Design the removable roof over a spraying drone's flight controller; it meets rain, sun and chemical mist, and comes off for service. It closes an eight-sided rim 228 mm wide, with its front edge at y = -136, diagonal flats 135 mm from the centre, and a rear extension 148 mm wide to y = 143. M3 threads wait at (±106.5, ±40) and (±30, ±128.5), and a foam seal 12.5 mm wide is squeezed to 2.5 mm above the deck. The controller, 76 mm square at the centre, rises 25 mm above the deck; a 44 x 28 mm receiver at y = 84 rises 10 mm. The yearly need is 400, and satellite antennas stand elsewhere.

The controller sets the height. The dome is 30 mm high over a 2 mm wall, and stands on the squeezed seal, which leaves 5.5 mm above the controller.

I thermoform it from ASA sheet for sunlight resistance and a low tool cost. A flat brim, at least 10.5 mm wide, follows the rim and presses on the foam. Inside it, a short steep step stiffens the edge, and facets then rise at 24° to shed water toward the outside. A flat top remains over the controller.

Formed sheet cannot take a sharp corner where the brim meets the step, so this corner is rounded to 2 mm on top and 4 mm below, which keeps the wall even round the bend. Of the 12 mm between the edge and the step, that leaves 10.5 mm flat, just clear of the screw heads, which reach 10.4 mm in from the edge; the foam's inner 2 mm is squeezed less, by up to 0.6 mm.

Eight 3.4 mm holes take the screws. The longest run between two of them is 117 mm, across each corner, where a 2 mm brim can bow. That is a place to watch in a leak test. The rear extension's two corners are softer still: they reach 43 mm past the nearest screw and 27 mm outside the step, so the foam can lift them. Watch those first.

The part in build123d (millimetres):

```python
"""Canopy. z = 0 is the brim's underside, 2.5 mm above the deck."""

import math
from collections import namedtuple
from build123d import *

HULL_X = 114
HULL_Y = 136
HULL_CORNER = 135
HULL_R = 8
SKIN = 2
CHIN_X = 74
CHIN_BACK = 143
CANOPY_BRIM = 12
CANOPY_STEP = 6
CANOPY_H = 30
CANOPY_LEAN = 66
CANOPY_BEND_R = 2  # on top, where the brim meets the step; below, the sheet's thickness is added
CANOPY_SCREWS = [(s * x, t * y) for x, y in ((HULL_X - 7.5, 40), (30, HULL_Y - 7.5)) for s in (-1, 1) for t in (-1, 1)]
COARSE = {3: 0.5, 4: 0.7, 5: 0.8, 6: 1, 8: 1.25}
CLEAR = {3: 3.4, 4: 4.5, 5: 5.5, 6: 6.6}
DOWN = (0, 0, -1)
Bore = namedtuple("Bore", "at along d depth kind pitch", defaults=("drill", None))


def sin(degrees):
    return math.sin(math.radians(degrees))


def cos(degrees):
    return math.cos(math.radians(degrees))


def pin(point, way, d, length, mode=Mode.ADD):
    add(Solid.make_cylinder(d / 2, length, Plane(point, z_dir=way)), mode=mode)


def drill(holes):
    for hole in holes:
        pin(Vector(hole.at) - Vector(hole.along) * 0.5, hole.along, hole.d, hole.depth + 0.5, Mode.SUBTRACT)
        if hole.kind == "blind tap":
            pitch = hole.pitch or COARSE[hole.d]
            pin(hole.at, hole.along, hole.d - pitch, hole.depth + 3 * pitch, Mode.SUBTRACT)


def rounded_polygon(corners, radii):
    with BuildSketch(mode=Mode.PRIVATE) as outline:
        Polygon(*corners, align=None)
        for corner, radius in zip(corners, radii):
            if radius:
                fillet(outline.vertices().sort_by_distance((*corner, 0))[0], radius)
    face = outline.sketch.face()
    return face if face.normal_at().Z > 0 else -face


def facet(bearing, reach, z, lean):
    """A face that looks toward the bearing, at that reach at height z; a positive lean looks up."""
    return Plane((reach * cos(bearing), reach * sin(bearing), z), z_dir=(cos(bearing) * cos(lean), sin(bearing) * cos(lean), sin(lean)))


def faceted(facets, radius, inset=0):
    """The body within the facets, with all edges rounded; inset gives the room inside a wall."""
    with BuildPart(mode=Mode.PRIVATE) as core:
        Box(1000, 1000, 1000)
        for plane in facets:
            split(bisect_by=plane.offset(-radius), keep=Keep.BOTTOM)
        offset(amount=radius - inset, kind=Kind.ARC)
    return core.part.solid()


def between(bottom, top):
    return [facet(0, 0, bottom, -90), facet(0, 0, top, 90)]


def octagon_facets(inset, z, lean):
    return [facet(45 * k, (HULL_X, HULL_CORNER, HULL_Y, HULL_CORNER)[k % 4] - inset, z, lean) for k in range(8)]


def deck_outline(inset, chin=True):
    """The rim from above, with or without its rear extension."""
    x, y, diagonal = HULL_X - inset, HULL_Y - inset, (HULL_CORNER - inset) * math.sqrt(2)
    chin_x, radius = CHIN_X - inset, max(HULL_R - inset, 3)
    rear = [(chin_x, diagonal - chin_x), (chin_x, CHIN_BACK - inset)] if chin else [(diagonal - y, y)]
    half = [(diagonal - y, -y), (x, x - diagonal), (x, diagonal - x), *rear]
    corners = half + [(-a, b) for a, b in half[::-1]]
    return rounded_polygon(corners, [radius] * len(corners))


CANOPY_HOLES = [Bore((x, y, SKIN), DOWN, CLEAR[3], SKIN) for x, y in CANOPY_SCREWS]


def canopy_dome(inset=0, foot=0):
    facets = octagon_facets(CANOPY_BRIM, SKIN, 15) + octagon_facets(CANOPY_BRIM + 1, CANOPY_STEP, CANOPY_LEAN) + between(-30, CANOPY_H)
    return faceted(facets, 5, inset).split(Plane.XY.offset(foot))


with BuildPart() as canopy:
    extrude(deck_outline(0), SKIN)
    add(canopy_dome(foot=SKIN / 2))
    add(canopy_dome(SKIN, -1), mode=Mode.SUBTRACT)
    for level, radius in enumerate((CANOPY_BEND_R + SKIN, CANOPY_BEND_R)):  # the brim's underside, then its top
        brim = canopy.faces().filter_by(Axis.Z).sort_by(Axis.Z)[level]
        fillet(brim.inner_wires()[0].edges(), radius)
    drill(CANOPY_HOLES)

result = canopy.part
```
